A pipettor's control housing sits on its lifting head and holds panel, display and supply jack; 200 a year. From the tip array's centre at the head cover's lower edge (x right, y rear, z up), the panel's face leans back 27° through (0, −29, 208), where the knob sits. The panel is 102.4 mm wide, 2.5 mm thick with its film, and reaches 84.7 mm above the knob and 42.7 mm below; M3 screws at 8 and 35 mm above the knob, ±45.5 mm across, hold it. A 116 mm wide display on two brackets hangs behind, from M3 screws at 21.5 mm, ±45.5 mm. A closing plate with its top at z = 166 takes M3 at (±56.5, −39.5) and (±56.5, −29). Ledges at (±61, 51, 244) carry the weight, and stays with M4 nuts end at (±35, 123, 229), either side of an 8 mm jack. The ledges are the top of the scoop, a shell up to 126.6 mm wide inside the housing, which fills an arch in each of the housing's sides. Seen from the side, the scoop's edge runs through (y, z) = (7, 170), (37, 239), (46, 244), (56, 244), (80.9, 229), (83.4, 182) and (84.8, 163.5). Below that, up to z = 162, the head cover's back stands at y = 84.5. A column 119 mm wide, its rear at y = 121.5, rises inside to z = 217.

The housing is a deep hood that must drop over a moving column, so it is open below. I mould it in ABS with 2.5 mm walls and 0.6° draft; only the roof is thicker, from 2.8 mm at the front to 3.5 mm at the rear. At its base it is 133.4 mm wide, which leaves 4.7 mm each side of the column. The rear wall clears it by 2.5 mm at the base and 1.7 mm at the column's highest point.

The panel sits in a recess on a 2 mm ledge, with the housing's rim 2 mm proud of its film. The leaning window can't be drawn with the main mould, so a slide forms it together with the ledge and the tabs for the screws. The window's lower edges lie nearly level so that this slide pulls out.

The panel's tabs and the four bosses for the closing plate take threaded inserts, because panel and plate come off for repair. Two inner ribs rest on the carrying ledges. The slanted screw holes and the rear holes are drilled in a jig afterwards, which spares the tool more slides.

The model, in CadQuery:

```python
"""Console."""

import math
import cadquery as cq

RIGHT = (1, 0, 0)
BACK = (0, 1, 0)
SIDES = (-1, 1)
CLEAR = {3: 3.4, 4: 4.5, 5: 5.5}
SUNK_HEAD = 2.24
DRAFT = 0.6
LEAN = math.tan(math.radians(DRAFT))
LUG_W = 9
SHELL_WALL = 2.5
SHOULDER_X, SHOULDER_Y, SHOULDER_H = 59, 51, 244  # where the console rests on the scoop
POST_RIB = 1.6
CHIN_PLATE_H = 164
CHIN_T = 2
CHIN_BOSS_D = 7
CHIN_SCREW_X = 56.5
CHIN_SCREW_Y = (-39.5, -29)
CONSOLE_HALF, CONSOLE_BASE, CONSOLE_REAR, CONSOLE_R, CONSOLE_CROWN, CONSOLE_EDGE = 66.7, 140, 126.5, 9, 4, 4.5
FACE_TOP, FACE_BOTTOM, FACE_PROUD, REAR_TOP = 94.5, -95, 2, 250
CHIN_H, CHIN_SLOPE = 168, 9
ARCH, ARCH_R = [(8, 160), (40, 236), (52, 241), (80, 227), (85.2, 165), (86.6, CONSOLE_BASE)], 8  # behind the cover, the arch's edge leans as a shut-off
JACK_X, JACK_H, JACK_D = 0, 229, 8
JACK_Y = CONSOLE_REAR - (JACK_H - CONSOLE_BASE) * LEAN
STAY_X = 35
INSERT_D = 4
INSERT_L = 3
PANEL_Y, PANEL_H, PANEL_TILT, PANEL_T, OVERLAY_T = -29, 208, 27, 2, 0.5
RECESS_HALF, RECESS_TOP, RECESS_BOTTOM, RECESS_BOW, RECESS_R, RECESS_BEVEL = 51.5, 85, -43, 4, 9, 1.5
LEDGE_END_Y = 4
PANEL_LEDGE = 2
PANEL_SCREWS = [(s * 45.5, v) for s in SIDES for v in (8, 35)]
MOUNT_SCREWS = [(s * 45.5, 21.5) for s in SIDES]
PANEL = cq.Plane((0, PANEL_Y, PANEL_H), RIGHT, (0, -math.cos(math.radians(PANEL_TILT)), math.sin(math.radians(PANEL_TILT))))


def offset(plane, distance):
    return cq.Plane(plane.toWorldCoords((0, 0, distance)), plane.xDir, plane.zDir)


def loft(*sections):
    return cq.Workplane("XY").placeSketch(*sections).loft(ruled=True)


def console_half(height):
    return CONSOLE_HALF - (height - CONSOLE_BASE) * LEAN


def crowned(plane, bottom, top, wall):
    """Section of the console in that plane: leaning sides under a crowned top."""
    foot, shoulder = [(console_half(plane.toWorldCoords((0, v, 0)).z) - wall, v) for v in (bottom, top - CONSOLE_CROWN)]
    section = (
        cq.Sketch()
        .arc(shoulder, (0, top), (-shoulder[0], shoulder[1]))
        .segment((-shoulder[0], shoulder[1]), (-foot[0], bottom))
        .segment((-foot[0], bottom), foot)
        .segment(foot, shoulder)
        .assemble()
        .vertices(">Y")
        .fillet(CONSOLE_R - wall)
    )
    return section.moved(cq.Location(plane))


def recess_outline(plane, inset=0, drop=0):
    half, top, bottom = RECESS_HALF - inset, RECESS_TOP - inset, RECESS_BOTTOM + inset - drop
    recess = (
        cq.Sketch()
        .arc((half, top - RECESS_BOW), (0, top), (-half, top - RECESS_BOW))
        .segment((-half, top - RECESS_BOW), (-half, bottom + RECESS_BOW))
        .arc((-half, bottom + RECESS_BOW), (0, bottom), (half, bottom + RECESS_BOW))
        .segment((half, bottom + RECESS_BOW), (half, top - RECESS_BOW))
        .assemble()
        .vertices()
        .fillet(RECESS_R - inset)
    )
    return recess.moved(cq.Location(plane))


def chin(y):
    return CHIN_H + y * math.tan(math.radians(CHIN_SLOPE))


def below_console():
    """All that lies under the console's lower edge: the chin, the arch over the scoop, and the base behind it."""
    (y0, z0), (y1, z1) = ARCH[:2]
    foot = y0 + (chin(y0) - z0) * (y1 - y0) / (z1 - z0)
    points = [(-120, 60), (-120, chin(-120)), (foot, chin(foot)), *ARCH[1:], (180, CONSOLE_BASE), (180, 60)]
    arch_corners = cq.selectors.BoxSelector((foot - 1, 150, -1), (81, 250, 1))
    profile = cq.Sketch().polygon(points + points[:1]).vertices(arch_corners).fillet(ARCH_R)
    return cq.Workplane("YZ").placeSketch(profile).extrude(2 * CONSOLE_HALF, both=True)


CHIN_SCREWS = [(s * CHIN_SCREW_X, y) for s in SIDES for y in CHIN_SCREW_Y]
PANEL_SEAT = offset(PANEL, -OVERLAY_T - PANEL_T)


def console_body(wall=0):
    """The console's outer form, or with a wall the room inside it."""
    rear = cq.Plane((0, CONSOLE_REAR - wall, CONSOLE_BASE), RIGHT, (0, -1, -LEAN))
    return (
        loft(
            crowned(offset(PANEL, FACE_PROUD - wall), FACE_BOTTOM, FACE_TOP - wall, wall),
            crowned(rear, -20, REAR_TOP - CONSOLE_BASE - wall * 1.1, wall),
        )
        .faces("<Y or >Y")
        .edges()
        .filter(lambda e: e.Center().z > CONSOLE_BASE)  # all but the bottom edges
        .fillet(CONSOLE_EDGE - wall)
    )


def sill(depth):
    """How far the window's lower edges fall over that depth: they lie level, for the mould's slide."""
    return depth * math.tan(math.radians(PANEL_TILT + DRAFT))


def console_window():
    """From the back of the ledge out through the bevelled recess."""
    wall = PANEL_T + OVERLAY_T + FACE_PROUD - RECESS_BEVEL
    opening = loft(
        recess_outline(offset(PANEL_SEAT, -INSERT_L), PANEL_LEDGE + 0.1, -sill(INSERT_L)),
        recess_outline(PANEL_SEAT, PANEL_LEDGE),
    )
    recess = loft(
        recess_outline(PANEL_SEAT),
        recess_outline(offset(PANEL_SEAT, wall), -0.1, sill(wall)),
        recess_outline(offset(PANEL, FACE_PROUD + 1), -RECESS_BEVEL - 1.1, sill(wall)),
    )
    return opening.union(recess)


def panel_tab(u, v):
    """Takes an insert for the panel, or the screw of a display mount"""
    x = u + math.copysign(1.5, u)
    return loft(*[
        cq.Sketch().slot(3, LUG_W + depth / 10).moved(
            cq.Location(offset(PANEL_SEAT, -depth)) * cq.Location((x, v + sill(depth - INSERT_L / 2), 0))
        )
        for depth in (0, INSERT_L)
    ])


def chin_cones(bottom_r, top_r, floor):
    cone = cq.Solid.makeCone(bottom_r, top_r, 60)
    return cq.Workplane(obj=cq.Compound.makeCompound([cone.moved(cq.Location((x, y, floor))) for x, y in CHIN_SCREWS]))


def console_moulding():
    floor = CHIN_PLATE_H + CHIN_T
    # The ledge for the panel runs out below the top of the window
    ledge_end = [(LEDGE_END_Y + 3 * LEAN * (z - PANEL_H - RECESS_TOP), z) for z in (floor, 330)]
    ledge_zone = (
        cq.Workplane("YZ")
        .polyline([(-120, floor), *ledge_end, (-120, 330)])
        .close()
        .extrude(CONSOLE_HALF, both=True)
    )
    frame = loft(
        recess_outline(offset(PANEL_SEAT, -INSERT_L), -SHELL_WALL),
        recess_outline(offset(PANEL, 1), -SHELL_WALL - 0.5),
    ).intersect(ledge_zone)

    # Bosses for the chin plate, and ribs that rest on the scoop
    bosses = chin_cones(CHIN_BOSS_D / 2, CHIN_BOSS_D / 2 + 60 * LEAN, floor)
    rib_w = CONSOLE_HALF - SHOULDER_X
    ribs = (
        cq.Workplane("XY", origin=((SHOULDER_X + CONSOLE_HALF) / 2, SHOULDER_Y, SHOULDER_H))
        .rect(rib_w, POST_RIB)
        .workplane(offset=50)
        .rect(rib_w + 100 * LEAN, POST_RIB + 100 * LEAN)
        .loft(ruled=True)
        .mirror("YZ", union=True)
    )
    inside = console_body(SHELL_WALL)
    room = inside.cut(frame).cut(bosses).cut(ribs)
    pins = chin_cones(INSERT_D / 2, INSERT_D / 2 - 60 * LEAN, floor).intersect(inside)

    console = console_body().cut(below_console()).cut(room).cut(pins).cut(console_window())
    for u, v in PANEL_SCREWS + MOUNT_SCREWS:
        console = console.union(panel_tab(u, v))
    return console


REAR_FACE = cq.Plane((0, JACK_Y + 0.5, JACK_H), RIGHT, BACK)

result = (
    console_moulding()
    .copyWorkplane(cq.Workplane(REAR_FACE))
    .pushPoints([(JACK_X, 0)])
    .hole(JACK_D + 0.3, SHELL_WALL + 1)
    .copyWorkplane(cq.Workplane(REAR_FACE))
    .pushPoints([(s * STAY_X, 0) for s in SIDES])
    .hole(CLEAR[4], SHELL_WALL + 1)
    .copyWorkplane(cq.Workplane(PANEL_SEAT))
    .pushPoints(PANEL_SCREWS)
    .hole(INSERT_D, INSERT_L)
    .copyWorkplane(cq.Workplane(PANEL_SEAT))
    .pushPoints(MOUNT_SCREWS)
    .cskHole(CLEAR[3], SUNK_HEAD * 3, 90, INSERT_L)
)
```
